- Sits between a robot's tool face and a torch mount, and keeps welding voltage out of the robot's bearings while centring the torch.
- Heights are from the tool face, positive toward the robot. Angles are from forward, anticlockwise seen from the robot.
- Robot side: steel spigot 68 h7, free from 0 to 8, where a fixed cover begins. Bore 44.
- Torch side: aluminium flange 75 across, bore 44, clamped by six evenly spaced screws on a 55 circle, the first at 30°, inside insulating bushes 6 mm outside.
- A 4 mm ceramic pin on a 60 circle, at 105° from forward, clocks both flanges and must not fall out when the torch is off.
- The tool axis is set to zero with a gauge 4 mm wide, held to a mark on the cover's rim at 90°.
- 6 kg tool; knocks, spatter, 45 °C air.
- 400 a year.

The disc is clamped in the torch's load path, so it must insulate without creeping under the screws. Phenolic laminate does both, and it is turned from tube, then drilled and reamed.

The web between the flanges is 4 mm thick. Toward the robot a lip 5 mm high fits over the 68 mm spigot, and toward the torch a skirt 2 mm deep fits over the 75 mm flange, each bored 0.04 mm over the nominal size. The torch is thus centred through the disc with no metal contact. Lip and skirt also lengthen the path that dirt could bridge round the outside, and the lip stays 3 mm clear of the fixed cover.

The outside is 79 mm, which leaves 2 mm of skirt. Six holes of 6.2 mm pass the bushes. The pin's hole is 3.95 mm, so the disc grips the pin and both flanges slip over it. A 4 mm notch in the lip's rim takes the gauge.

The part in build123d (millimetres):

```python
"""Insulating disc. z = 0 is the web's face on the torch side, the tool face is at z = 4, and +z points to the robot; +x is forward."""

import math
from collections import namedtuple
from build123d import *

UP, DOWN = Vector(0, 0, 1), Vector(0, 0, -1)
FRONT = Vector(1, 0, 0)
LEFT = Vector(0, 1, 0)
PITCH = {3: 0.5, 4: 0.7, 5: 0.8, 6: 1, 8: 1.25, 10: 1.5, 16: 2, 25: 1.5}
NOTCH_WIDTH = 4
NOTCH_DEPTH = 2.2
DRILL_POINT = 140
Holes = namedtuple("Holes", "spots out d depth thread sink point", defaults=(0, None, DRILL_POINT))
Notch = namedtuple("Notch", "at out side length")
Bush = namedtuple("Bush", "bore d length collar washer cup", defaults=(0,))  # washer: ISO 7089 bore, outside, thickness; cup: height of a wall round it


def facing(at, out):
    """The plane at a point whose normal is out."""
    across = LEFT if abs(out.X) > 0.9 else FRONT
    return Plane(Vector(at), x_dir=across - out * across.dot(out), z_dir=out)


def polar(radius, angle):
    return radius * math.cos(math.radians(angle)), radius * math.sin(math.radians(angle))


def ring(at, out, pcd, angles, start=0):
    """Points on a bolt circle: so many at even steps, or one at each of the angles."""
    if isinstance(angles, int):
        angles = [start + 360 * k / angles for k in range(angles)]
    return [facing(at, out).from_local_coords(polar(pcd / 2, a)) for a in angles]


HOLLOW = 44
TOOL_SPIGOT = 68
TOOL_PCD = 55
DISC_D, DISC_THICK, DISC_LIP, DISC_SKIRT = 79, 4, 5, 2
MOUNT_D = 75
TOOL_BUSH = Bush(4.2, 6, 8, 12, (4.3, 9, 0.8), 9)
TOOL_PIN = (4, 14)
TOOL_PIN_AT = Vector(*polar(30, 105))
DISC_OUTSIDE = [(DISC_D / 2, -DISC_SKIRT), (DISC_D / 2, DISC_THICK + DISC_LIP - 0.5), (DISC_D / 2 - 0.5, DISC_THICK + DISC_LIP)]
DISC_PILOT = [(MOUNT_D / 2 + 0.5, -DISC_SKIRT), (MOUNT_D / 2 + 0.02, 0.5 - DISC_SKIRT), (MOUNT_D / 2 + 0.02, 0)]  # centres the mount
DISC_INSIDE = [(HOLLOW / 2, 0), (HOLLOW / 2, DISC_THICK), (TOOL_SPIGOT / 2 + 0.02, DISC_THICK), (TOOL_SPIGOT / 2 + 0.02, DISC_THICK + DISC_LIP - 0.5),
               (TOOL_SPIGOT / 2 + 0.5, DISC_THICK + DISC_LIP)]
TOOL_DOWEL = Holes([TOOL_PIN_AT], DOWN, TOOL_PIN[0], 8)  # H7
DISC_HOLES = Holes(ring((0, 0, 0), DOWN, TOOL_PCD, 6, 30), DOWN, TOOL_BUSH.d + 0.2, DISC_THICK + 1)
DISC_DOWEL = TOOL_DOWEL._replace(d=TOOL_PIN[0] - 0.05, depth=DISC_THICK + 1.5)  # grips the pin, which slips into both flanges
DISC_NOTCH = Notch(Vector(0, DISC_D / 2, DISC_THICK + DISC_LIP), UP, LEFT, 7)


def outline(points, plane=Plane.XY):
    """A polygon; a third number rounds that corner."""
    area = sum(a[0] * b[1] - b[0] * a[1] for a, b in zip(points, points[1:] + points[:1]))
    with BuildSketch(plane) as sketch:
        Polygon(*[p[:2] for p in (points if area > 0 else points[::-1])], align=None)
        for x, y, radius in (p for p in points if len(p) > 2):
            fillet(sketch.vertices().sort_by_distance((x, y, 0))[0], radius)
    return sketch.sketch


def turned(profile, at=(0, 0, 0), out=UP, mode=Mode.ADD):
    """Revolves (radius, height) points about the line through at along out."""
    plane = facing(at, out)
    revolve(outline(profile, Plane(plane.origin, x_dir=plane.x_dir, z_dir=-plane.y_dir)), Axis(at, out), mode=mode)


def drill(*patterns):
    for holes in patterns:
        r = (holes.d - PITCH[holes.d] if holes.thread else holes.d) / 2
        mouth, step = holes.sink or (holes.d, holes.thread)
        wall = [(mouth / 2, 1), (mouth / 2, -step), (r, -step)] if step else [(r, 1)]
        with BuildPart() as hole:
            turned([(0, 1), *wall, (r, -holes.depth), (0, -holes.depth - r / math.tan(math.radians(holes.point / 2)))])
        with Locations(*[facing(spot, holes.out).location for spot in holes.spots]):
            add(hole.part, mode=Mode.SUBTRACT)


def zero_notch(notch):
    with BuildSketch(Plane(notch.at + notch.side * NOTCH_WIDTH, x_dir=notch.side, z_dir=notch.out)) as slot:
        SlotOverall(2 * (NOTCH_WIDTH + NOTCH_DEPTH), NOTCH_WIDTH)
    extrude(slot.sketch, notch.length, dir=-notch.out, mode=Mode.SUBTRACT)


with BuildPart() as disc:
    turned(DISC_OUTSIDE + (DISC_PILOT + DISC_INSIDE)[::-1])
    drill(DISC_HOLES, DISC_DOWEL)
    zero_notch(DISC_NOTCH)

result = disc.part
```
